- Protects a drone motor's three leads where they pass through two aluminium plates. The same way must drain any water from the space above.
- Datum: top face of the upper plate, z up.
- Upper plate: 4 mm thick. Its slot is 6 x 15 mm with R2.5 at the top, and narrows downward by 3 degrees a side.
- Lower plate: directly below, 1.8 mm thick, with a straight slot of 6 x 15 mm.
- Leads: three AWG16 with PTFE insulation, in a row, 4.8 mm apart.
- A circuit board lies 3 mm above the plate.
- Constant vibration from the rotor, rain, frost and sun. It must stay in place without glue.
- Made 80,000 times a year.

PTFE insulation cuts easily on a metal edge that vibrates, so both plates need a lining. One sleeve 6 mm long covers their 5.8 mm together.

Its outside is 6.25 x 15.25 mm at the top, with the slot's own 3 degrees. It is thus 0.25 mm oversize all the way down the upper plate, and rubber holds itself there by its squeeze. By the lower plate the taper has made it narrower than the straight slot, so it goes in freely.

A flange of 7.8 x 16.8 mm stops it on top. It is 0.8 mm thick, and stays well under the board.

The opening is 4.4 x 13.4 mm. The leads take its middle, and the rest stays open as the drain, which is why this is an open sleeve and not a tight seal. An unbroken flange would dam this drain: water up to 0.8 mm deep would stay on the upper plate, and could freeze there. The flange therefore has a notch 3 mm wide through the middle of each short end, down to the plate's top face. The sleeve below the notches stays whole, and still lines the slot all round.

EPDM stands weather and cold. It is pressed in a mould parted at the flange, and the taper helps it out.

CAD program (OpenSCAD, mm):

```openscad
// Lead grommet.

$fn = 96;

DRAFT = 1;
SEAT_Z = -22;
FLOOR_Z = -18;
PHASE_SLOT = [6, 15];

width = PHASE_SLOT[0];
length = PHASE_SLOT[1];
flange = 0.8;
eps = 0.01;

// A block that narrows by its draft; a negative height hangs down.
module rib(length, width, height, r, draft = DRAFT) {
    h = abs(height);
    mirror([0, 0, height < 0 ? 1 : 0])
        hull()
            for (x = [-1, 1], y = [-1, 1])
                translate([x * (length / 2 - r), y * (width / 2 - r), 0])
                    cylinder(h = h, r1 = r, r2 = r - h * tan(draft));
}

// A channel along y, as wide as given at the top of the flange and narrower below.
module notch(width, length) {
    top = width / 2 + eps * tan(DRAFT);
    bottom = width / 2 - (flange + eps) * tan(DRAFT);
    rotate([90, 0, 0])
        linear_extrude(length, center = true)
            polygon([
                [-bottom, -eps], [bottom, -eps],
                [top, flange + eps], [-top, flange + eps]
            ]);
}

difference() {
    union() {
        rib(width + 0.25, length + 0.25, SEAT_Z - FLOOR_Z - 2, 2.6, 3);
        difference() {
            rib(width + 1.8, length + 1.8, flange, 3.4);
            notch(3, length + 3);  // notches both ends of the flange down to the plate, for the drain
        }
    }
    translate([0, 0, flange + eps])
        rib(width - 1.6, length - 1.6, -7, 1.8, 0);
}
```
